This plate joins a slit valve's actuator to its body and seals the vacuum between them. Datum: centre of the housing's front face; positions are along, then up.

- Housing: aluminium, 154 x 48 mm. At ±42 mm, tubes of 28 mm bore and 35.9 mm outside end flush with it. Bellows of 26 mm slide through them and must touch nothing. M4 threads at ±69 mm keep the actuator together off the valve. Two notches in its upper edge, 4 mm deep and from 14 to 44 mm either side of the middle, run on 7 mm into the plate.
- Cylinder cap: 44 mm, in the middle; it pushes out with 0.6 N/mm² x 1,353 mm² = 812 N.
- Body: aluminium, flat seat in a bay 153 mm long and 9 mm deep, around a centred round-ended opening of 114 x 30 mm.
- Four M5 studs pass at ±57.5, ±16.5 mm.
- Two 5 mm dowels, at (69, 11) and (-69, -11) mm, align housing and body; their holes there are 5.03 mm.

Vacuum to 1e-9 mbar, body bakes at 120 °C. 300 a year.

I need a flat plate with a seal on each face. It is milled from 6061-T6, like the body. Stainless steel would grow about 138 mm x 100 K x 0.0000076 = 0.10 mm less between the dowels in a bake, and their holes have only 0.03 mm of play.

At 10 mm thick, the plate stands 1 mm out of the bay, so the wider housing never meets the body's flanges. The cap bends it across the 30 mm opening: 812 N x 30 / 4 / 733 mm³ = 8 MPa.

Two 28 mm holes leave the bellows 1 mm all round. On the housing side a ring groove around each seals on its tube. On the body side one long groove goes round both holes. All are 1.5 mm deep, which squeezes a 2 mm cord by 25%, and the plate then stops metal to metal. The long groove passes 1 mm inside the stud holes, so studs, dowels and screws stay in air.

The dowels are pressed into 4.98 mm holes. The M4 heads are countersunk below the body's seat. Two shallow notches cut the upper edge.

The model, in CadQuery:

```python
"""Bonnet."""

import cadquery as cq

SIDES = (1, -1)

BAY_L = 153
CORNER_R = 3
SHAFT_Y = 42
HOUSING_H = 48
BONNET_L = BAY_L - 1
BONNET_T = 10
BONNET_SINK = 9.4
RELIEF_X, RELIEF_Y, RELIEF_DEEP = (-20, 7), (14, 44), 4
HOUSING_SCREWS = [(s * 69, 0) for s in SIDES]  # y, z
TIE_ROD_HOLE = 5.5
TIE_RODS = [(s * 57.5, t * 16.5) for t in SIDES for s in SIDES]
PEG_SEAT = 4.98
PEGS = [(s * 69, s * 11) for s in SIDES]
TUBE_BORE = 28
RING_BORE = 30
GROOVE_W = 2.7
GROOVE_DEEP = 1.5
BONNET_RING_H = 35

SHAFTS = [(s * SHAFT_Y, 0) for s in SIDES]
BONNET_RELIEFS = [(s * sum(RELIEF_Y) / 2, HOUSING_H / 2) for s in SIDES]  # y, z

reliefs = (
    cq.Workplane("YZ")
    .pushPoints(BONNET_RELIEFS)
    .rect(RELIEF_Y[1] - RELIEF_Y[0], 2 * RELIEF_DEEP)
    .extrude(RELIEF_X[1])
    .edges("|X")
    .fillet(CORNER_R)
)

bonnet = (
    cq.Workplane("YZ")
    .box(BONNET_L, HOUSING_H, BONNET_T, centered=(True, True, False))
    .cut(reliefs)
    # grooves that seal on the tubes
    .pushPoints(SHAFTS)
    .circle(RING_BORE / 2 + GROOVE_W)
    .circle(RING_BORE / 2)
    .cutBlind(GROOVE_DEEP)
    # groove that seals on the body
    .faces(">X")
    .workplane(origin=(0, 0, 0))
    .slot2D(2 * SHAFT_Y + BONNET_RING_H + GROOVE_W, BONNET_RING_H + GROOVE_W)
    .slot2D(2 * SHAFT_Y + BONNET_RING_H - GROOVE_W, BONNET_RING_H - GROOVE_W)
    .cutBlind(-GROOVE_DEEP)
    .pushPoints(SHAFTS)
    .hole(TUBE_BORE)
    .pushPoints(TIE_RODS)
    .hole(TIE_ROD_HOLE)
    .pushPoints(PEGS)
    .hole(PEG_SEAT)
    .pushPoints(HOUSING_SCREWS)
    .cskHole(4.5, BONNET_SINK, 90)
)

result = bonnet
```
